Design the right-hand longitudinal member of a towed lift cart's base, which also carries the electrical inlet; 20 are needed a year, for dry indoor use. Distances run from its front end and heights from the floor: end cross members finish flush at 0 and 2,330 mm, all cross members stop 355 mm from the cart's centreline, the member must lie within 410 mm of it, caster plates sit at a height of 190.5 mm, and at least 30 mm must stay free underneath. It carries half of 1,000 kg between caster axes at -140 and 2,192 mm, and must pass a 22 mm cable grommet at 895 mm (height 86.5) and a 10 mm release fitting at 770 mm (height 72), and hold four cable clips with M3 screws on its inner side at 310, 600, 1,100 and 1,370 mm (height 112). The inlet screws to a separate tapped plate, 12.7 mm thick, which is welded to the member's outer side over the grommet's hole.

The member is a long beam with a few holes, so I saw it from standard rectangular tube in S235, 152.4 x 50.8 x 3.2 mm. Standing on edge, it fills the height from the caster plates down to 38 mm above the floor.

With 4.9 kN at the middle of the 2,332 mm between axes, the moment is 2.86 kN·m. The section modulus is about 43,000 mm³, which gives 66 MPa and a sag of about 2 mm. A thicker wall would only add mass.

The grommet's 22 mm hole and the release fitting's 10.5 mm hole go through both walls, since both pass right across the tube. They lie below mid-height but clear of the bottom wall, where the bending stress is highest. The four clip holes are tapped M3 in the inner wall only; 3.2 mm gives six turns of thread, enough for a cable clip.

The model, in CadQuery:

```python
"""Socket rail: origin at the tube's middle, X outboard, Y up, Z to the rear.

The lengthwise places below count from a point 20 mm ahead of the rail's front end, and the heights from the floor.
"""

import cadquery as cq

INCH = 25.4
T3 = 3.42
TUBE_W = 2 * INCH  # the narrow side of every frame tube
RAIL_H = 6 * INCH
THIN_WALL = INCH / 8
PLAY = 0.5
FLOOR_GAP = 1.5 * INCH
RAIL_Z = FLOOR_GAP + RAIL_H / 2
RAIL_FRONT, RAIL_REAR = 20, 2350
RAIL_L, RAIL_X = RAIL_REAR - RAIL_FRONT, (RAIL_FRONT + RAIL_REAR) / 2
TRAY_UNDER = FLOOR_GAP + 7  # underside of the sheet tray between the rails, on which the inlet cable's terminal box stands
TRAY_TOP = TRAY_UNDER + T3
BOX_X = 915
CABLE_UP = 38  # glands and socket above the tray
SOCKET_WAY_D = 22
SOCKET_Z = TRAY_TOP + CABLE_UP
RELEASE_X = 790
RELEASE_Z = 72
RELEASE_D = 10
CABLE_CLIP_X = (330, 620, 1120, 1390)
CABLE_CLIP_Z = 112


def make_tube(w, h, wall, length, corner_r=None):
    """Rectangular tube along Z, w along X."""
    corner_r = corner_r or 2 * wall
    bore = cq.Workplane("XY").box(w - 2 * wall, h - 2 * wall, length).edges("|Z").fillet(corner_r - wall)
    return cq.Workplane("XY").box(w, h, length).edges("|Z").fillet(corner_r).cut(bore)


def make_side_rail():
    return make_tube(TUBE_W, RAIL_H, THIN_WALL, RAIL_L)


# the right-hand rail, with the holes for the inlet's cable, the release fitting and the cable clips
outer = cq.Workplane(cq.Plane((TUBE_W / 2, -RAIL_Z, -RAIL_X), xDir=(0, 0, 1), normal=(1, 0, 0)))
inner = cq.Workplane(cq.Plane((-TUBE_W / 2, -RAIL_Z, -RAIL_X), xDir=(0, 0, 1), normal=(-1, 0, 0)))
rail = (
    make_side_rail()
    .copyWorkplane(outer)
    .pushPoints([(BOX_X, -SOCKET_Z)])
    .hole(SOCKET_WAY_D)
    .copyWorkplane(outer)
    .pushPoints([(RELEASE_X, -RELEASE_Z)])
    .hole(RELEASE_D + PLAY)
    .copyWorkplane(inner)
    .pushPoints([(x, CABLE_CLIP_Z) for x in CABLE_CLIP_X])
    .hole(3, 2 * THIN_WALL)
)

result = rail
```
